On the far beam of a robot track, a small steel block 30 mm high trips an inductive switch that passes overhead, and it needs a flat, threaded seat. The beam is a hollow section 100 mm wide with 14 mm corner radii and its top 262 mm above the floor; end plates stand at 25 and 2,975 mm from the section's left end, the switch's face passes at 306 mm and wants a gap of about 4 mm, and the block's two M6 screws stand 482 and 518 mm from that end, 20 mm inward of the beam's centre line, and reach 8 mm below the block. Loads are negligible, and 120 are needed a year.

The switch gap sets the thickness: 306 − 4 − 30 − 262 = 10 mm. That also holds the 8 mm that the M6 screws reach down, so the thread can go straight through.

Bright flat bar in S355 is flat enough as bought and welds to the beam without trouble. It is sawn to 2,950 mm, which fills the gap between the end plates, and is 100 mm wide to match the beam.

The two M6 holes are drilled and tapped after welding, so that heat cannot shift them. Nothing else needs machining.

CAD program (FreeCAD, mm):

```python
"""Cap strip short. x runs from the section's left end, y outward from the beam's centre line, z up from the beam's top, 262 above the floor."""

import FreeCAD as App
import Part
from FreeCAD import Vector

SHORT = 3000
BED_HALF = 395
BEAM_W = 100
STRIP_T, END_T = 10, 25
BEAM_Y = BED_HALF - BEAM_W / 2
DOG_XS = (500, 8500)
DOG_YS = (325, 375)
DOG_SCREWS = (-18, 18)

length = SHORT

strip = Part.makeBox(length - 2 * END_T, BEAM_W, STRIP_T, Vector(END_T, -BEAM_W / 2, 0))

# The near strip takes the rack and its setting clamps, the far one a limit dog.
dog, lane = DOG_XS[0], DOG_YS[0]
for x in DOG_SCREWS:
    strip = strip.cut(Part.makeCylinder(6 / 2, STRIP_T + 2, Vector(dog + x, lane - BEAM_Y, -1)))

result = strip
Part.show(result)
```
